- Holds the moving end of a 3.2 mm cable under the crosshead carriage of a bench tensile tester. The cable hangs from it in a loop.
- Datum: ball screw axis at the carriage's foot; x right, y rear, z up.
- Carriage: left face at x -40, with M4 threads at y 13 and 23, z 12.
- Cable: vertical, axis at x -36.5, y 58.6, z -25. Its nylon clip takes an M4 screw 9.5 mm nearer the middle, turned from the front; the cable's axis lies 2.9 mm before the clip's seat.
- Keep clear of the ball nut's screw heads (down to z -16), its grease nipple (tip at x -38, y 16, z -5) and the grease gun's way to it from the left, the guide block (x ±23.5, back to y 59.5, above z 12) and two fixed 20 mm posts at x ±30, y 31, which the carriage comes down on.
- Column walls: x -56 and y 69. In front of y 4 a bead on the left wall comes in to x -43.
- Load: the cable's weight. Indoors; 300 a year.

The cable has to be held behind and below the carriage, while the only threads are on its side. One laser-cut blank with a single bend joins the two places. Galvanised sheet needs no coat for indoor use.

- **Side leg:** a 14 mm strip runs back along the carriage. Only its last 21 mm drops below the foot. At full depth all along, its inner face at x -40 would touch the left post, whose side is also at x -40.
- **Flange:** it turns in 21 mm, which leaves 3 mm of sheet beyond the clip's screw. It passes 2 mm behind the guide block.
- **Drop:** the clip sits 37 mm below the carriage's threads. A key from the front then passes under the ball nut's screw heads, with its axis 9 mm below them.
- **Thickness:** 3 mm gives the clip's M4 screw four turns of thread (3 / 0.7), so no nut has to be held behind the flange.

The model, in OpenSCAD:

```openscad
// Clip plate. Screwed to the carriage's left side, it reaches back and down, and turns in behind the guide block; the origin is its corner, level with those screws, at x -43, y 64.5, z 12 from the brief's datum.

$fn = 96;

CLIP_REACH = 9.5;
TAIL_T = 3;
TAIL_W = 14;
// y of the side leg's ends and of the carriage's threads, from a line 50 mm in front of the ball screw's axis
TAIL_Y = [58, 114.5];
TAIL_SCREWS = [63, 73];
// the clip hangs under the carriage, its cable so far from the angle's corner and its screw nearer the middle
TAIL_FLANGE = 21;
TAIL_DROP = 37;
TAIL_CLIP = 6.5;
CLEAR = 4.5;  // M4, ISO 273
eps = 0.01;

front = TAIL_Y[0];
back = TAIL_Y[1];

module block(x0, x1, y0, y1, z0, z1) {
    translate([x0, y0, z0])
        cube([x1 - x0, y1 - y0, z1 - z0]);
}

// Hole along +z from the origin, open at both ends.
module drill(diameter, depth) {
    translate([0, 0, -eps])
        cylinder(d = diameter, h = depth + 2 * eps);
}

// Rectangle from [low, low] to [x, y], its low corner rounded.
module rounded_corner(low, x, y, r) {
    hull() {
        translate([low + r, low + r])
            circle(r);
        polygon([[low + r, low], [x, low], [x, y], [low, y], [low, low + r]]);
    }
}

// Sheet bent square, inside radius one thickness; the outer corner lies at the origin and the legs along +x and +y.
module angle_section(leg, other, thickness) {
    difference() {
        rounded_corner(0, leg, other, 2 * thickness);
        rounded_corner(thickness, leg + eps, other + eps, thickness);
    }
}

difference() {
    translate([0, 0, -TAIL_DROP - TAIL_W / 2])
        linear_extrude(TAIL_DROP + TAIL_W)
            mirror([0, 1])
                angle_section(TAIL_FLANGE, back - front, TAIL_T);

    block(-eps, TAIL_T + eps,
          front - back - eps, -TAIL_FLANGE,
          -TAIL_DROP - TAIL_W / 2 - eps, -TAIL_W / 2);

    for (y = TAIL_SCREWS)
        translate([0, y - back, 0])
            rotate([0, 90, 0])
                drill(CLEAR, TAIL_T);

    translate([TAIL_CLIP + CLIP_REACH, 0, -TAIL_DROP])
        rotate([90, 0, 0])
            drill(4, TAIL_T);
}
```
